One design should serve as front and back wall of a robot's chest frame, ten a year. It ties two side plates whose inner faces are 160 mm apart. Heights are from the underside of the chest floor, depths from the wall's outer face. The side plates have M3 clearance holes 16 mm deep, at 34, 68 and 212 mm. Floor and roof have flanges in the same corners, so keep between 22 and 256 mm. The shoulders' stop posts stand on the side plates' inner faces at 227 mm, and begin 21.1 mm deep.

Skin parts need M3 threads at x = ±61 (238 mm), ±66 (167), ±68 (94) and ±22 (32). Electrical units sit on the inner side, with M3 threads at x = ±40 at 54, 94 and 134 mm, and ±52 at 117 mm. A stop button's body passes through at 197 mm in the centre; its nut is 27 mm across flats, and props at x = ±35, 10 mm thick, rest on the wall. When the arms work against each other, the wall carries about 90 N of vertical shear.

A flat wall would need separate angles at both sides. One laser-cut blank with two bends gives a U that is screwed straight to the side plates. 5052 bends without cracking at an inside radius of one thickness.

The sheet is 3 mm because all screws thread straight into it, with six turns of M3. Strength would allow less: 90 N goes through three screws on each side. The flanges are 20.5 mm deep, which leaves 4.5 mm from the holes' centres to the free edge and 10 mm to the bend. They end 0.6 mm short of the stop posts, so they can't be deeper. The wall runs from 25 to 250 mm, clear of the floor's and roof's flanges.

A 56 mm hole clears the button and gives room round its nut, yet leaves metal under both props. Every hole has its mirror image about the middle, so the same piece turns round to become the other wall. Each wall then has a few unused holes, which cost less than a second drawing.

The part in CadQuery (millimetres):

```python
"""Cross plate. Front and back wall of the chest frame, drawn as the front one.

z = 968 is the underside of the chest floor, and y = -58 the wall's outer face.
"""

import cadquery as cq

SHEET = 3
UNITS = {"Fuse holder": (50, 22, 20, 64), "Contactor": (46, 44, 45, 64), "Wheel driver": (80, 56, 24, 94), "Radio stop": (50, 40, 20, 64),
         "Hand converter": (64, 34, 20, 80), "Logic converter": (64, 34, 20, 80), "Amplifier": (64, 34, 16, 80), "Computer": (90, 62, 26, 104)}
SIDE_X = 83
FRAME_Y = 58
CROSS_Z = (993, 1218)
CROSS_FLANGE = 20.5
CROSS_SCREW_Y = 42
CROSS_SCREW_Z = (1002, 1036, 1180)
UNIT_Z, COMPUTER_Z, STOP_Z = (1022, 1062, 1102), 1085, 1165
CHEST_SCREWS = [(x * s, z) for x, z in ((61, 1206), (66, 1135)) for s in (-1, 1)]
RIB_SCREWS, BELLY_SCREWS = [(-68, 1062), (68, 1062)], [(-22, 1000), (22, 1000)]


def shifted(points, du=0, dv=0):
    return [(u + du, v + dv) for u, v in points]


def block(width, depth, y, radius):
    """A block over the full height from y on, with its two upright edges at y rounded."""
    return (
        cq.Workplane("XY", origin=(0, y, CROSS_Z[0]))
        .box(width, depth, CROSS_Z[1] - CROSS_Z[0], centered=(True, False, False))
        .edges("|Z and <Y")
        .fillet(radius)
    )


def unit_holes(name):
    return [(side * UNITS[name][3] / 2, 0) for side in (-1, 1)]


INNER_X = SIDE_X - SHEET

# A U with square bends; the inside radius is one thickness.
channel = block(2 * INNER_X, CROSS_FLANGE, -FRAME_Y, 2 * SHEET).cut(
    block(2 * (INNER_X - SHEET), CROSS_FLANGE - SHEET, SHEET - FRAME_Y, SHEET)
)

side_holes = (
    cq.Workplane("YZ")
    .pushPoints([(-CROSS_SCREW_Y, z) for z in CROSS_SCREW_Z])
    .circle(3 / 2)
    .extrude(INNER_X, both=True)
)

web_points = CHEST_SCREWS + RIB_SCREWS + BELLY_SCREWS + shifted(unit_holes("Computer"), 0, COMPUTER_Z)
for z in UNIT_Z:
    web_points += shifted(unit_holes("Amplifier"), 0, z)

web = cq.Workplane("XZ", origin=(0, -FRAME_Y, 0))
web_holes = web.pushPoints(web_points).circle(3 / 2).extrude(-SHEET)
stop_hole = web.center(0, STOP_Z).circle(56 / 2).extrude(-SHEET)

result = channel.cut(side_holes).cut(web_holes).cut(stop_hole)
```
